In a palletizing arm this part sits on the elbow axis, keeps its angle to the ground and passes it to the wrist. Along that axis, y counts from the arm's middle plane. It turns in the lower arm's head (y = 88 to 174) on two bearings of 200 mm bore, which a spacer preloads from the reducer's side, by twelve M6 on a 184 mm circle. The elbow reducer's output meets it at y = 66, with twelve M16 on a 140 mm circle and 6.6 kN·m at peak. A rear link's fork, 64 mm between cheeks, pins to it 560 mm out at 153° from forward, at y = 208, with up to 32 kN. A front link's 56 mm wide eye pins to it 375 mm out at 42°, at y = 150. Lugs on the forearm, at radius 200, must be stopped softly 21° above and 111° below level. With the forearm level, they stand at 48° (y = 110) and 234° (y = 59), and each one's stop face lies 25 mm off its line. Dusty air; 40 a year.

Two levers, a hub and a stop in different planes make this a casting. At 40 a year that means sand, and 32 kN on a long lever calls for ductile iron.

A 200 mm stub passes through the head's bearings to the reducer. Its floor is 32 mm thick, and the hub is hollow behind it, so the M16 screws go in from the open side. At about 98 kN each, they hold 12 × 98 × 0.15 × 0.07 = 12 kN·m by friction, nearly twice the peak.

The rear lever ends in an eye with two bearing seats and the front one in a fork, to suit their links. The rear web is 36 mm thick and the front 24, as the rear carries the elbow's reaction. Ribs stiffen both. The neck behind the rear eye stays the weak spot and needs a strain test.

A post reaches back over the head and takes a screwed-in buffer on each side. Hub, fork and eye seats are finished in one clamping, which fixes both lever lengths.

The part in CadQuery (millimetres):

```python
"""Elbow bracket."""

from math import acos, atan2, cos, degrees, dist, radians, sin, tan
import cadquery as cq

NEAR = (0, -1, 0)
FAR = (0, 1, 0)
RIGHT = (1, 0, 0)
PITCH = {6: 1, 10: 1.5}
CORE = {6: 5, 10: 8.5}
CLEAR = {6: 6.6, 16: 17.5}
SINK = {16: (26, 17)}
DRAFT = 1.5  # of all sand castings
BLEND = 6
STOCK = 3  # on cast faces that are machined
LEAD = 0.8  # lead-in chamfer of bores, spigots and shaft ends
PRESS = 0.03  # interference of a bearing, bush or seal in its seat, measured and recut to N7


def polar(r, angle, x=0, y=0):
    return x + r * cos(radians(angle)), y + r * sin(radians(angle))


def beside(angle, along, across, x=0, y=0):
    """A point so far along a direction, and so far to the left of it."""
    return polar(across, angle + 90, *polar(along, angle, x, y))


def ring(centre, circle, count, start=0):
    """Points on a bolt circle about y."""
    x, y, z = centre
    spots = [polar(circle / 2, start + 360 * k / count) for k in range(count)]
    return [(x + a, y, z + b) for a, b in spots]


def spun(points):
    """Points (radius, z), revolved about z."""
    return cq.Workplane("XZ").polyline(points).close().revolve(360, (0, 0), (0, 1)).val()


def facing(at, out):
    """The place whose z points along `out`."""
    return cq.Plane(at, RIGHT if abs(out[0]) < 1e-9 else FAR, out).location


def holes(at, out, d, depth, kind="drill", sink=()):
    """Cutters of like holes: their mouths, and the way out of the metal. kind: drill or tap."""
    r, over = d / 2, 6 if sink else 1
    mouth = [(sink[0] / 2, over), (sink[0] / 2, -sink[1]), (r, -sink[1])] if sink else [(r, over)]
    if kind == "tap":
        core, drilled = CORE[d] / 2, depth + 2 * PITCH[d]
        end = [(r, -depth), (core, -depth), (core, -drilled), (0, -drilled - core * tan(radians(20)))]
    else:
        end = [(r, -depth - 1), (0, -depth - 1)]
    tool = spun([(0, over), *mouth, *end])
    return [tool.moved(facing(spot, out)) for spot in at]


def bore(at, out, face, steps=(), through=False):
    """Cutter of a face of diameter `face` at `at`, and steps (diameter, depth) below it; the last may be open."""
    points, z = [], 0
    for d, depth in steps:
        points += [(d / 2 + LEAD, z), (d / 2, z - LEAD), (d / 2, -depth)]
        z = -depth
    end = [(points[-1][0], z - 1), (0, z - 1)] if through else [(0, z)]
    return spun([(0, 3 * STOCK), (face / 2, 3 * STOCK), (face / 2, 0), *points, *end]).moved(facing(at, out))


def spigot(at, out, clear, steps):
    """Cutter round steps (diameter, depth) that stand below `at`, cleared out to the diameter `clear`."""
    points, z = [], 0
    for d, depth in steps:
        points += [(d / 2 - LEAD, z), (d / 2, z - LEAD), (d / 2, -depth)]
        z = -depth
    return spun([*points, (clear / 2, z), (clear / 2, 0)]).moved(facing(at, out))


def radial(centre, r, angle, d, depth, kind):
    """A hole in the rim of a boss whose axis runs along y."""
    (x, z), (a, b) = polar(r, angle, centre[0], centre[2]), polar(1, angle)
    return holes([(x, centre[1], z)], (round(a, 9), 0, round(b, 9)), d, depth, kind)


def buffer_tap(size, centre, angle, along, across, y, side):
    """In a face that lies `across` a direction, and looks to its left (1) or right (-1)."""
    (x, z), (a, b) = beside(angle, along, across, *centre), polar(side, angle + 90)
    return holes([(x, y, z)], (a, 0, b), size[2], 1.5 * size[2] + 3, "tap")


OUTPUT_BOLTS = (140, 12, 16)  # of the cycloidal reducer: circle, count, thread
OUTPUT_DOWELS = (16, (-45, 45))  # diameter, and places on x
LINK_BEARING, LINK_SEAL = (35, 62, 18), 7  # bearings 32007
LINK_JOURNAL, LINK_EYE, LINK_CHEEK, LINK_GAP = 48, 56, 24, 4
LINK_CAP, LINK_CIRCLE = 80, 64
LINK_INNER = LINK_EYE / 2 + LINK_GAP
LINK_NEAR = LINK_INNER + LINK_CHEEK
HEAD_BEARING, HEAD_SEAL = (200, 250, 24), (220, 250, 15)  # angular contact bearings 71840
ARM_BUFFER = (50, 25, 10)
REAR_ANGLE, FRONT_ANGLE = 153, 42
REAR_LEVER, FRONT_LEVER = polar(560, REAR_ANGLE), polar(375, FRONT_ANGLE)
REAR_Y = 208
FRONT_Y = 150
ARM_NEAR = 88
HEAD_FAR = ARM_NEAR + 2 * (HEAD_SEAL[2] + HEAD_BEARING[2]) + 8
DOG_ANGLE = 48
DOG_R = 200
DOG_HALF = 25
DOG_Y = 110
DOG_GAP = DOG_HALF + ARM_BUFFER[1]
OUTLET_WAY = 16  # through the hub's floor, to the plug in the reducer's middle
ELBOW_OUTPUT_Y = 66
BRACKET_WEB, BRACKET_PARTING, BRACKET_FAR, BRACKET_HUB_R, BRACKET_CUP, BRACKET_FLOOR = (182, 206), 194, 236, 124, 86, 32
BRACKET_BACK = HEAD_FAR + 4
REAR_ARM = ((0, 0, 42), (84, -2, -20), (560, 0, 104), (85, 50, 38))  # circles along and across the lever, from the eye
REAR_ARM_FAR = 218  # the rear arm is the thicker: the link bends its neck round the notch for the fork
FRONT_ARM = ((0, 0, 100), (375, 0, 42))
FORK_THROAT, FORK_R = 66, 44
ELBOW_STOPS = (-21, 111)
TAIL_ANGLE, TAIL_Y = 234, 59
POST_FACES = ((DOG_ANGLE - ELBOW_STOPS[0], DOG_Y, 1), (TAIL_ANGLE - ELBOW_STOPS[1], TAIL_Y, -1))  # the lug's direction as it meets, the buffer's y, and the side
POST_SPAN, POST_TIP, POST_ARM = (166, 232), TAIL_Y - 28, ((90, -68), (236, -68), (236, 68), (90, 68))
POST_ANGLE = (POST_FACES[0][0] + POST_FACES[1][0]) / 2
HUB_REBATE = (168, 12.5)
SPACER_BOLTS = ((HUB_REBATE[0] + HEAD_BEARING[0]) / 2, 12, 6)
BRACKET_EYE_R = 46
ELBOW_COVER_CIRCLE = 208

BRACKET_END = bore((0, ELBOW_OUTPUT_Y, 0), NEAR, HEAD_BEARING[0] + 16)
BRACKET_SPIGOT = spigot((0, ELBOW_OUTPUT_Y, 0), NEAR, 2 * BRACKET_HUB_R + 8, (HUB_REBATE, (HEAD_BEARING[0], HEAD_FAR - HEAD_SEAL[2] - ELBOW_OUTPUT_Y), (HEAD_SEAL[0], BRACKET_BACK - ELBOW_OUTPUT_Y)))
BRACKET_COVER_SEAT = bore((0, BRACKET_FAR, 0), FAR, 2 * BRACKET_HUB_R + 2)

# An eye's two bearing seats, and the shoulder between them
EYE_SEAT = (LINK_BEARING[1] - PRESS, LINK_SEAL + LINK_BEARING[2])
EYE_SHOULDER = (LINK_BEARING[1] - 7, LINK_EYE - EYE_SEAT[1])
BRACKET_EYE = (bore((REAR_LEVER[0], REAR_Y - LINK_EYE / 2, REAR_LEVER[1]), NEAR, 2 * BRACKET_EYE_R + 4, (EYE_SEAT, EYE_SHOULDER), True),
               bore((REAR_LEVER[0], REAR_Y + LINK_EYE / 2, REAR_LEVER[1]), FAR, 2 * BRACKET_EYE_R + 4, (EYE_SEAT,)))

FORK_FACE = (FRONT_LEVER[0], FRONT_Y - LINK_NEAR, FRONT_LEVER[1])
BRACKET_FORK = bore(FORK_FACE, NEAR, LINK_CAP + 10, ((LINK_JOURNAL, 2 * LINK_NEAR),), True)

# A nipple's thread in the rim of an eye, and the drilling on to the room between its bearings
EYE_CENTRE = (REAR_LEVER[0], REAR_Y, REAR_LEVER[1])
BRACKET_GREASE = [*radial(EYE_CENTRE, BRACKET_EYE_R, 100, 6, 8, "tap"),
                  *radial(EYE_CENTRE, BRACKET_EYE_R, 100, 4, BRACKET_EYE_R - EYE_SHOULDER[0] / 2, "drill")]

FLOOR_Y = ELBOW_OUTPUT_Y + BRACKET_FLOOR
BRACKET_BOLT_HOLES = holes(ring((0, FLOOR_Y, 0), *OUTPUT_BOLTS[:2], 180 / OUTPUT_BOLTS[1]), FAR, CLEAR[OUTPUT_BOLTS[2]], BRACKET_FLOOR, sink=(SINK[16][0], 5))
BRACKET_DOWELS = holes([(x, FLOOR_Y, 0) for x in OUTPUT_DOWELS[1]], FAR, OUTPUT_DOWELS[0], BRACKET_FLOOR)
BRACKET_OUTLET = holes([(0, FLOOR_Y, 0)], FAR, OUTLET_WAY, BRACKET_FLOOR)
BRACKET_TOOLING = holes([(x, BRACKET_WEB[0], z) for x, z in (polar(150, a) for a in (REAR_ANGLE + 24, REAR_ANGLE - 22, FRONT_ANGLE + 19, FRONT_ANGLE - 22))], NEAR, CLEAR[6], REAR_ARM_FAR - BRACKET_WEB[0])
FORK_TAPS = holes(ring(FORK_FACE, LINK_CIRCLE, 4), NEAR, 6, 14, "tap")
COVER_TAPS = holes(ring((0, BRACKET_FAR, 0), ELBOW_COVER_CIRCLE, 6), FAR, 6, 12, "tap")
SPACER_TAPS = holes(ring((0, ELBOW_OUTPUT_Y + HUB_REBATE[1], 0), *SPACER_BOLTS[:2], 180 / SPACER_BOLTS[1]), NEAR, SPACER_BOLTS[2], 13, "tap")
POST_TAPS = [tool for angle, y, side in POST_FACES for tool in buffer_tap(ARM_BUFFER, (0, 0), angle, DOG_R, side * DOG_GAP, y, -side)]
BRACKET_HOLES = [*BRACKET_BOLT_HOLES, *BRACKET_TOOLING, *FORK_TAPS, *COVER_TAPS, *BRACKET_DOWELS, *BRACKET_OUTLET, *SPACER_TAPS, *BRACKET_GREASE, *POST_TAPS]


def disc(x, z, r):
    return cq.Workplane("XZ").moveTo(x, z).circle(r)


def belt(circles):
    """The outline that runs anticlockwise round circles (x, z, r); it is hollow where r is negative."""
    normals = [degrees(atan2(b[1] - a[1], b[0] - a[0]) - acos((a[2] - b[2]) / dist(a[:2], b[:2]))) for a, b in zip(circles, [*circles[1:], circles[0]])]
    x, z, r = circles[0]
    outline = cq.Workplane("XZ").moveTo(*polar(r, normals[-1], x, z))
    for k, (x, z, r) in enumerate(circles):
        start, end, after = normals[k - 1], normals[k], circles[(k + 1) % len(circles)]
        turn = (end - start) % 360 if r > 0 else -((start - end) % 360)
        outline = outline.threePointArc(polar(r, start + turn / 2, x, z), polar(r, end, x, z)).lineTo(*polar(after[2], end, *after[:2]))
    return outline.close()


def rounded(corners):
    """An anticlockwise polygon whose corners (x, z, r) are rounded."""
    circles = []
    for k, (x, z, r) in enumerate(corners):
        corner = cq.Vector(x, z, 0)
        a, b = ((cq.Vector(*corners[j % len(corners)][:2], 0) - corner).normalized() for j in (k - 1, k + 1))
        centre = corner + (a + b) * (r / abs(a.cross(b).z))
        circles.append((centre.x, centre.y, r if b.cross(a).z > 0 else -r))
    return belt(circles)


def lever_outline(circles, x, z, angle):
    return belt([(*beside(angle, a, b, x, z), r) for a, b, r in circles])


def across(outline, y0, y1):
    """A straight body along y, from an outline in x and z."""
    return outline.extrude(y1 - y0).translate((0, y1, 0))


def raised(outline, start, end, edge=0):
    """A drafted body along y, from an outline in x and z; its far end has round edges."""
    body = cq.Workplane("XZ").add(outline.vals()).toPending().extrude(abs(end - start), taper=DRAFT)
    if edge:
        body = body.faces("<Y").edges().fillet(edge)
    if end > start:
        body = body.mirror("XZ")
    return body.translate((0, start, 0))


def slab(outline, near, parting, far, edge=0):
    return raised(outline, parting, near, edge).union(raised(outline, parting, far, edge))


def blend(casting, feature, r=BLEND):
    """Adds a feature to a casting, and rounds the edges where it meets the rest."""
    old = cq.Compound.makeCompound([*casting.edges().vals(), *feature.edges().vals()])
    return (
        casting.union(feature)
        .edges()
        .filter(lambda e: old.distance(cq.Vertex.makeVertex(*e.positionAt(0.5).toTuple())) > 1e-3)
        .fillet(r)
    )


def bracket_casting():
    near, far = BRACKET_WEB
    rear = (*REAR_LEVER, REAR_ANGLE - 180)
    fork = (*FRONT_LEVER, FRONT_ANGLE + 180)
    inner = FRONT_Y - LINK_INNER

    # arms, their ribs, and the hub
    bracket = slab(lever_outline(REAR_ARM, *rear), near, BRACKET_PARTING, REAR_ARM_FAR, 5)
    bracket = blend(bracket, slab(lever_outline(FRONT_ARM, 0, 0, FRONT_ANGLE), near, BRACKET_PARTING, far, 5))
    bracket = blend(bracket, raised(lever_outline(((74, 52, 13), (500, 10, 20)), *rear), far - 4, BRACKET_FAR - 3, 5))
    bracket = blend(bracket, raised(lever_outline(((60, 0, 22), (300, 0, 14)), 0, 0, FRONT_ANGLE), far - 4, BRACKET_FAR - 6, 5))
    bracket = blend(bracket, slab(disc(0, 0, BRACKET_HUB_R), BRACKET_BACK - STOCK, BRACKET_PARTING, BRACKET_FAR + STOCK))
    bracket = bracket.union(raised(disc(0, 0, HEAD_SEAL[0] / 2 + STOCK + 1), BRACKET_BACK, HEAD_FAR - HEAD_SEAL[2] - STOCK))
    bracket = bracket.union(raised(disc(0, 0, HEAD_BEARING[0] / 2 + STOCK + 2.5), HEAD_FAR - HEAD_SEAL[2], ELBOW_OUTPUT_Y - STOCK))

    # rear eye
    bracket = blend(bracket, slab(disc(*REAR_LEVER, BRACKET_EYE_R), REAR_Y - LINK_EYE / 2 - STOCK, BRACKET_PARTING, REAR_Y + LINK_EYE / 2 + STOCK))

    # the near cheek of the fork, the boss for the pin's cap, and the fork's throat
    cheek = lever_outline(((0, 0, FORK_R), (88, -28, 14), (88, 28, 14)), *fork)
    throat = lever_outline(((FORK_THROAT + 8, -30, 8), (92, -30, 8), (92, 30, 8), (FORK_THROAT + 8, 30, 8)), *fork)
    bracket = bracket.union(raised(cheek, inner, FRONT_Y - LINK_NEAR + 2, 4))
    bracket = bracket.union(raised(disc(*FRONT_LEVER, LINK_CAP / 2 + 1), inner - 8, FRONT_Y - LINK_NEAR - STOCK))
    bracket = bracket.union(across(throat, inner - 2, near + 4))

    # the post for the buffers, and its arm
    arm = rounded([(*beside(POST_ANGLE, a, b), 14) for a, b in POST_ARM])
    bracket = bracket.union(slab(arm, near - 1, BRACKET_PARTING, BRACKET_FAR - 5, 5))
    corners = [(*beside(angle, along, side * (DOG_GAP - tan(radians(DRAFT)) * (near - y))), 6) for angle, y, side in POST_FACES for along in POST_SPAN[::side]]
    return bracket.union(raised(rounded(corners), near, POST_TIP))


def bracket_room(prints=1):
    room = across(disc(0, 0, BRACKET_CUP), FLOOR_Y, BRACKET_FAR + STOCK + prints)
    return room.faces("<Y").edges().fillet(2)


bracket = bracket_casting().cut(bracket_room())
for tool in (BRACKET_END, BRACKET_SPIGOT, BRACKET_COVER_SEAT, *BRACKET_EYE, BRACKET_FORK):
    bracket = bracket.cut(tool)

result = cq.Workplane(obj=bracket.val().cut(*BRACKET_HOLES)).clean()
```
